Datum: underside and waist axis; x forward, y left, z up. This is the turning body between a robot's waist and shoulder.
- Waist reducer below: 176 pilot, 16 high; eight M10 on a 198 circle.
- Waist gear on the axis, 148.5 diameter, z = 27 to 43; above it a bearing, 90 outside, and a 70 lip seal on a fixed 55 tube carrying the harness.
- Waist motor: axis x = −91.5, face z = 80; 95 pilot, four M8 on a 115 circle.
- Shoulder axis: along y at x = 150, z = 338.
- Shoulder reducer: seat y = −50, 150 pilot, 183 flange, twelve M8 on a 167 circle.
- Shoulder motor: face y = 20, 110 pilot, four M8 on a 145 circle.
- Lower arm turns beyond y = −95.
- Stop dog: 38 × 22 foot, radius 132, straight ahead with its length along x, 14 kN sideways.
- Harness: clamped above the tube by two M5 in the deck at y = ±44; leaves through the right wall at x = 78, z = 163 by a socket with a 27 spigot and two M4, 48 apart.
- Shoulder torque: 1500 Nm peak.
- Must be liftable; coolant drips in. 300 yearly.

Two drives at right angles have to stay in line under 1500 Nm, with gears running in the same piece. Grey iron gives the stiffness, and sand casting forms the hollow body in one part at this volume.

The lower half is a drum of radius 156. Above its deck it opens into a tub with walls 9 to 14 mm thick that leans forward to the shoulder. The open top leaves the harness and the waist motor within reach. A barrel of radius 110 crosses the tub for the shoulder drive, tied to the deck by webs. It ends at y = −92, 3 short of the arm.

The deck is 25 thick over the gear room, enough for the bearing and seal seats. Four 10 mm holes drain the tub. One of them, at x = 133.5, y = 34.5, is for the front left corner between the webs and the wall: the 2 mm slot that should empty it is too thin for sand and casts shut. A collar round the tube keeps what lies on the floor off the seal, but drips from above would fall into the open 2.5 mm gap between collar and tube and stand on the seal. So the tube's designer is asked for a rubber ring stretched over the tube, 72 across when fitted and 5 thick, 2 above the collar. It overhangs the collar's top, 69 across, and clears the feet of the harness clamp by 1. The stop dog sits in a pocket 12 deep, whose walls take the sideways force. Two M12 threads take eyebolts. Their bosses are milled flat, square to the thread: as cast, the top of the one on the barrel slopes 1.5°, and a 30 mm eyebolt collar would stand 0.8 off at one edge. The cut takes at least 1.5 off under the collar, so that it cleans up the rough casting.

The thick deck may hide a shrinkage void, so first castings are cut there.

The model, in CadQuery:

```python
"""Turret. Here z = 0 is the floor under the robot, 197 below this part's underside. J1 is the waist, J2 the shoulder."""

import math
import cadquery as cq

J2_AHEAD = 150
J2_HIGH = 535
STOCK = 3
DRAFT = 1.5
LEAD_IN = 0.5
SLIDE = 0.02  # clearance of the seat in which a support bearing's outer ring floats
PITCH = {5: 0.8, 8: 1.25, 10: 1.5, 12: 1.75}
DRILL_POINT, JIG_POINT = math.tan(math.radians(20)), math.tan(math.radians(31))


def level(x, y, z, way=1):
    return cq.Plane((x, y, z), (1, 0, 0), (0, 0, way))


def side(x, y, z, way=1):
    return cq.Plane((x, y, z), (1, 0, 0), (0, way, 0))


def end(x, y, z, way=1):
    return cq.Plane((x, y, z), (0, 1, 0), (way, 0, 0))


def polar(r, angle):
    return r * math.cos(math.radians(angle)), r * math.sin(math.radians(angle))


def ring(d, count, first=0.0):
    return [polar(d / 2, first + 360 * k / count) for k in range(count)]


def grid(us, vs):
    return [(u, v) for u in us for v in vs]


def oblong(u0, u1, v0, v1, r=0):
    return [(u0, v0, r), (u1, v0, r), (u1, v1, r), (u0, v1, r)]


def outline(corners, plane="XY"):
    """A closed wire from corners (u, v) or (u, v, radius)."""
    if sum(a[0] * b[1] - a[1] * b[0] for a, b in zip(corners, [*corners[1:], corners[0]])) < 0:
        corners = corners[::-1]
    spots, turns = [cq.Vector(*c[:2]) for c in corners], []
    for k, c in enumerate(corners):
        p, r = spots[k], c[2] if len(c) > 2 else 0
        a, b = (spots[k - 1] - p).normalized(), (spots[(k + 1) % len(spots)] - p).normalized()
        half = a.getAngle(b) / 2
        if r:
            turns.append((p + a * (r / math.tan(half)), p + (a + b).normalized() * (r / math.sin(half) - r), p + b * (r / math.tan(half))))
        else:
            turns.append((p,))
    last = turns[0][0]
    path = cq.Workplane(plane).moveTo(last.x, last.y)
    for turn in turns:
        if (turn[0] - last).Length > 1e-6:
            path = path.lineTo(turn[0].x, turn[0].y)
        if len(turn) == 3:
            path = path.threePointArc((turn[1].x, turn[1].y), (turn[2].x, turn[2].y))
        last = turn[-1]
    return path.close()


def placed(part, plane):
    return cq.Workplane(obj=part.val().moved(cq.Location(plane)))


def slab(corners, plane, height):
    return outline(corners, plane).extrude(height)


def drafted(corners, plane, up, down=0, draft=DRAFT):
    """An outline drawn both ways from the parting plane, narrowing by the draft."""
    part = outline(corners).extrude(up, taper=draft)
    if down:
        part = part.union(outline(corners).extrude(down, taper=draft).mirror("XY"))
    return placed(part, plane)


def turned(profile, plane=cq.Plane.named("XY")):
    """A profile of (radius, height) or (radius, height, corner radius), revolved about the plane's normal."""
    return placed(outline(profile, "XZ").revolve(360, (0, 0, 0), (0, 1, 0)), plane)


def bored(plane, at, d, depth):
    """Plain or through holes at places on a plane whose normal points out of the metal."""
    return cq.Workplane(plane).workplane(offset=STOCK).pushPoints(at).circle(d / 2).extrude(-depth - STOCK)


def tapped(plane, at, size, engaged, point=DRILL_POINT):
    """Blind threaded holes, each with the end of its core drill."""
    pitch = PITCH[size]
    r, core = size / 2, round((size - pitch) * 10 + 0.01) / 20
    depth = engaged + 2 * pitch
    deep = depth + 2 * pitch
    hole = turned([(0, STOCK), (r, STOCK), (r, -depth), (core, -depth), (core, -deep), (0, -deep - core * point)]).val()
    return cq.Workplane(plane).pushPoints(at).eachpoint(lambda place: hole.moved(place), useLocalCoordinates=True)


def seat(plane, *steps):
    """A stepped seat: (diameter, depth) from the mouth inward, each step with its lead-in."""
    profile, top = [(0, STOCK), (steps[0][0] / 2 + LEAD_IN, STOCK)], 0
    for d, depth in steps:
        profile += [(d / 2 + LEAD_IN, -top), (d / 2, -top - LEAD_IN), (d / 2, -depth)]
        top = depth
    return turned([*profile, (0, -top)], plane)


def flat(plane, span, high=8, corner=0):
    """A machined face: all that stands above the plane within u0, u1, v0, v1 is taken off."""
    return slab(oblong(*span, corner), plane, high)


def around(half):
    return -half, half, -half, half


GAUGE, NOTCH_DEEP = 4, 2.5

SERVO_120_PILOT, SERVO_120_SCREWS = 110, ring(145, 4, 45)
SERVO_100_PILOT, SERVO_100_SCREWS = 95, ring(115, 4, 45)
PILOT_HIGH = 3
RV_50C_BACK, RV_50C_CASE_SCREWS = 176, ring(198, 8, 22.5)
RV_60N_FLANGE, RV_60N_BACK, RV_60N_CASE_SCREWS = 183, 150, ring(167, 12, 15)
O_ROOM = 1.6
CENTRE_BEARING = (70, 90, 10)
TUBE_SEAL = (55, 70, 8)
J2_SEAL = (35, 50, 7)
INPUT_SEAL_DEEP = 14  # from a motor's face to the floor of the seal on its input gear
END_ROOM = 0.5  # behind a support bearing: the reducer alone locates the axis
SOCKET_SPIGOT = 27
SOCKET_SCREWS = grid((-24, 24), (0,))

J1_FACE = 197  # the turret's underside
J1_UNIT = level(0, 0, J1_FACE, -1)
STOP_R = 134
TUBE_D = TUBE_SEAL[0]
GREASE_PLUG = 10  # M10 x 1
DRUM_R, LEDGE_HIGH, FLARE_FROM, FLARE_TO = 156, 262, 305, 455
TUB_LEFT, TUB_RIGHT, TUB_WALL, DECK_HIGH = 110, -88, 11, 268
FLARE_FRONT, FLARE_CORNER = 274, 242  # how far the tub's front leans out, in the middle and at its sides
LIP_FRONT, LIP_CORNER = 262, 180  # the lip ends blunt
REAR_LUG = oblong(-142, -122, -286, -266, 4)  # a small lug on the drum's back, in x and -z
TUB_RIM = [(300, 468), (196, 405, 150), (135, 396, 100), (68, 412, 60), (32, 460, 20), (24, 491, 5), (-36, 491, 5), (-42, 468, 20), (-124, 362, 15), (-200, 350)]
SHOULDER_R, SHOULDER_END, J2_MOTOR_FACE, J2_SEAT = 110, -92, 20, -50
GEAR_MODULE = 1.5
CENTRE_TEETH = 97
PINION_TEETH = 25
PINION_X = -GEAR_MODULE * (CENTRE_TEETH + PINION_TEETH) / 2
GEAR_ROOM_TOP, J1_MOTOR_FACE = 243, 277
J1_MOTOR, J2_MOTOR, J2_UNIT = level(PINION_X, 0, J1_MOTOR_FACE), side(J2_AHEAD, J2_MOTOR_FACE, J2_HIGH), side(J2_AHEAD, J2_SEAT, J2_HIGH, -1)
TURRET_SOCKET = side(78, TUB_RIGHT, 360, -1)
DOG_SUNK, DOG_POCKET, DOG_SCREWS = 12, (19, 11, 5.5), grid((-10, 7), (0,))  # the pocket's walls take the blow: half length, half width, corner
DOG_SEAT = level(STOP_R - 2, 0, J1_FACE + DOG_SUNK, -1)
CLAMP_SUNK = 1.5
CLAMP_SCREWS = grid((0,), (-44, 44))
DECK_PORTS = grid((-18,), (-58, 58))
GROOVE_TOP, DRAINS, COLLAR_TOP = LEDGE_HIGH - 12, [*grid((-115,), (-66, 66)), (128, 35), (133.5, -34.5)], 274  # drains in x and -y; the last empties the corner between the webs
LUG_TOP, EAR_TOP = J2_HIGH + 132, TUB_RIM[5][1]
SHOULDER_MOUTH = side(J2_AHEAD, SHOULDER_END, J2_HIGH, -1)
XZ = cq.Plane.named("XZ")


def flare(wall):
    """The tub's front, which leans out from the drum; with a wall, the room behind it."""
    half = TUB_LEFT + 1

    def cross(z, front, corner):
        return (
            cq.Workplane("XY", origin=(0, 0, z))
            .moveTo(corner, -half)
            .threePointArc((front, 0), (corner, half))
            .lineTo(0, half)
            .lineTo(0, -half)
            .close()
            .val()
        )

    r, lean = DRUM_R - wall - 1, 1.3 * wall
    return cq.Workplane(obj=cq.Solid.makeLoft([cross(FLARE_FROM, r, math.sqrt(r * r - half**2)), cross(FLARE_TO, FLARE_FRONT - lean, FLARE_CORNER - lean)], True))


def turret_fittings():
    """What stands in the tub: the shoulder barrel with its webs, the pad of the J1 motor, the seal's collar and the bosses of both eyebolts."""
    top, end_y = J2_MOTOR_FACE + STOCK, SHOULDER_END - STOCK
    return (
        turned([(0, top), (SHOULDER_R - 0.6, top, 22), (SHOULDER_R, 0), (SHOULDER_R - 2.5, end_y), (0, end_y)], side(J2_AHEAD, 0, J2_HIGH))
        .union(drafted(oblong(J2_AHEAD + 8, J2_AHEAD + 44, J2_HIGH + 95, LUG_TOP, 5), XZ, 62))
        .union(slab([(42, DECK_HIGH - 4), (112, DECK_HIGH - 4), (116, FLARE_FROM), (216, 425), (205, 452), (205, 500), (42, 520)], side(0, TUB_RIGHT + 14, 0, -1), 14))
        .union(slab([(62, DECK_HIGH - 4), (146, DECK_HIGH - 4), (146, FLARE_FROM), (250, 434), (215, 480), (62, 500)], side(0, 6, 0, -1), 12))
        .union(slab([(0, DECK_HIGH - 4), (64, DECK_HIGH - 4), (60, 350), (12, 440), (0, 440)], end(116, 0, 0), 12))
        .union(drafted(oblong(-52, 54, -54, 54, 14), level(PINION_X, 0, DECK_HIGH - 4), J1_MOTOR_FACE + STOCK - DECK_HIGH + 4, draft=3))
        .union(turned([(0, DECK_HIGH - 4), (35.5, DECK_HIGH - 4), (34.5, COLLAR_TOP, 2), (0, COLLAR_TOP)]))
        .union(slab([(104, 425), (104, EAR_TOP - 2.5), (78, EAR_TOP - 2.5, 3), (78, 451, 8)], end(-21, 0, 0), 30))
    )


def tub_room():
    return (
        turned([(0, DECK_HIGH), (DRUM_R - TUB_WALL, DECK_HIGH, 5), (DRUM_R - TUB_WALL, 540), (0, 540)])
        .union(flare(TUB_WALL))
        .intersect(drafted([(-220, 240), (280, 240), (280, 450), (110, 450), (60, 520), (-220, 520)], XZ, -TUB_RIGHT - 14, TUB_LEFT - TUB_WALL))
        .union(drafted(oblong(-195, 46, 282, 522), XZ, 125, 66))
    )


def shoulder_room():
    mouth = SHOULDER_END - STOCK
    return turned([(0, -6), (98, -6, 8), (98, -25, 8), (71, -25), (72, J2_SEAT - STOCK), (89, J2_SEAT - STOCK), (90, mouth), (0, mouth)], side(J2_AHEAD, 0, J2_HIGH))


def turret_underside_room():
    low, bore = J1_FACE - 10, RV_50C_BACK / 2 - STOCK
    return (
        turned([(119, low), (DRUM_R - 9, low), (DRUM_R - 11, GROOVE_TOP, 8), (121, GROOVE_TOP, 8)])
        .cut(cq.Workplane("XY", origin=(STOP_R - 2, 0, low)).circle(28).extrude(LEDGE_HIGH - low))
        .union(turned([(0, low), (bore, low), (bore - 2, GEAR_ROOM_TOP - STOCK, 4), (0, GEAR_ROOM_TOP - STOCK)]))
    )


def turret_body():
    sole = J1_FACE - 2 * STOCK
    lip = (
        cq.Workplane("XY", origin=(0, 0, 380))
        .bezier([(LIP_CORNER, -120), (2 * LIP_FRONT - LIP_CORNER, 0), (LIP_CORNER, 120)])
        .lineTo(300, 120)
        .lineTo(300, -120)
        .close()
        .extrude(100)
    )
    return (
        cq.Workplane("XY", origin=(0, 0, sole - 2))
        .circle(DRUM_R)
        .extrude(520 - (sole - 2))
        .union(flare(0))
        .cut(slab([(TUB_LEFT, LEDGE_HIGH + 3, 4), (180, LEDGE_HIGH - 8), (180, 530), (TUB_LEFT, 530)], end(-300, 0, 0), 600))
        .cut(slab([(TUB_RIGHT, 287, 4), (-180, 272), (-180, 530), (TUB_RIGHT, 530)], end(-300, 0, 0), 600))
        .intersect(drafted([(-200, sole), (300, sole), *TUB_RIM], XZ, 160, 160))
        .cut(lip)
        .union(drafted(REAR_LUG, side(0, 50, 0), 42))
    )


def turret_casting():
    return (
        turret_body()
        .cut(tub_room())
        .union(turret_fittings())
        .cut(shoulder_room())
        .cut(turret_underside_room())
    )


TURRET_BOTTOM = {
    "underside": flat(J1_UNIT, around(DRUM_R + 2)),
    "gear room": seat(
        J1_UNIT,
        (RV_50C_BACK, GEAR_ROOM_TOP - J1_FACE),
        (CENTRE_BEARING[1] + SLIDE, GEAR_ROOM_TOP + CENTRE_BEARING[2] + END_ROOM - J1_FACE),
        (CENTRE_BEARING[1] - 7, GEAR_ROOM_TOP + CENTRE_BEARING[2] + 2 - J1_FACE),
        (TUBE_SEAL[1], DECK_HIGH - 4 - J1_FACE),
        (TUBE_D + 5, COLLAR_TOP + 1 - J1_FACE),
    ),
    "reducer screws": tapped(J1_UNIT, RV_50C_CASE_SCREWS, 10, 20),
    "grease ports": bored(level(0, 0, GEAR_ROOM_TOP, -1), DECK_PORTS, GREASE_PLUG, DECK_HIGH - GEAR_ROOM_TOP),
    "drains": bored(level(0, 0, GROOVE_TOP, -1), DRAINS, 10, DECK_HIGH + 1 - GROOVE_TOP),
    "dog pocket": slab(oblong(-DOG_POCKET[0], DOG_POCKET[0], -DOG_POCKET[1], *DOG_POCKET[1:]), DOG_SEAT, DOG_SUNK + STOCK),
    "dog screws": tapped(DOG_SEAT, DOG_SCREWS, 8, 14),
}
TURRET_TOP = {
    "motor pad": flat(J1_MOTOR, (-53, 60, -55, 55), corner=10),  # it ends within the drum's wall
    "motor seat": seat(J1_MOTOR, (SERVO_100_PILOT, PILOT_HIGH + O_ROOM), (46, J1_MOTOR_FACE - 209)),
    "motor screws": tapped(J1_MOTOR, SERVO_100_SCREWS, 8, 13),
    "clamp seats": bored(level(0, 0, DECK_HIGH), CLAMP_SCREWS, 16, CLAMP_SUNK),
    "clamp screws": tapped(level(0, 0, DECK_HIGH - CLAMP_SUNK), CLAMP_SCREWS, 5, 6.5),
}
TURRET_LEFT = {
    "motor face": cq.Workplane(J2_MOTOR).circle(102).extrude(8),
    "motor seat": seat(J2_MOTOR, (SERVO_120_PILOT, PILOT_HIGH + O_ROOM), (J2_SEAL[1], INPUT_SEAL_DEEP), (J2_SEAL[1] - 5, 28)),
    "motor screws": tapped(J2_MOTOR, SERVO_120_SCREWS, 8, 11),
    "grease ports": bored(J2_MOTOR, grid((0,), (-72, 72)), GREASE_PLUG, 28),
}
TURRET_RIGHT = {
    "shoulder end": flat(SHOULDER_MOUTH, (-120, 120, -118, 142)),
    "reducer seat": seat(SHOULDER_MOUTH, (RV_60N_FLANGE + 3, J2_SEAT - SHOULDER_END), (RV_60N_BACK, J2_SEAT - SHOULDER_END + 27)),
    "reducer screws": tapped(J2_UNIT, RV_60N_CASE_SCREWS, 8, 13),
    "zero notch": slab(oblong(-SHOULDER_R - 2, -88, -GAUGE / 2, GAUGE / 2, GAUGE / 2), side(J2_AHEAD, SHOULDER_END + NOTCH_DEEP, J2_HIGH, -1), NOTCH_DEEP + STOCK),
    "socket seat": bored(TURRET_SOCKET, [(0, 0)], SOCKET_SPIGOT, 16),
    "socket screws": bored(TURRET_SOCKET, SOCKET_SCREWS, 4, 16),
}
# Each eyebolt's boss is milled flat right across, as a seat for the collar
SHOULDER_EYE, EAR_EYE = level(J2_AHEAD + 26, -31, LUG_TOP - 3), level(-6, 93, EAR_TOP - 4.5)
EYEBOLTS = {
    "shoulder seat": flat(SHOULDER_EYE, around(34)),
    "shoulder thread": tapped(SHOULDER_EYE, [(0, 0)], 12, 20.5, JIG_POINT),
    "ear seat": flat(EAR_EYE, around(34)),
    "ear thread": tapped(EAR_EYE, [(0, 0)], 12, 20.5, JIG_POINT),
}

part = turret_casting()
for features in (TURRET_BOTTOM, TURRET_TOP, TURRET_LEFT, TURRET_RIGHT, EYEBOLTS):
    for feature in features.values():
        part = part.cut(feature, clean=False)

result = part
```
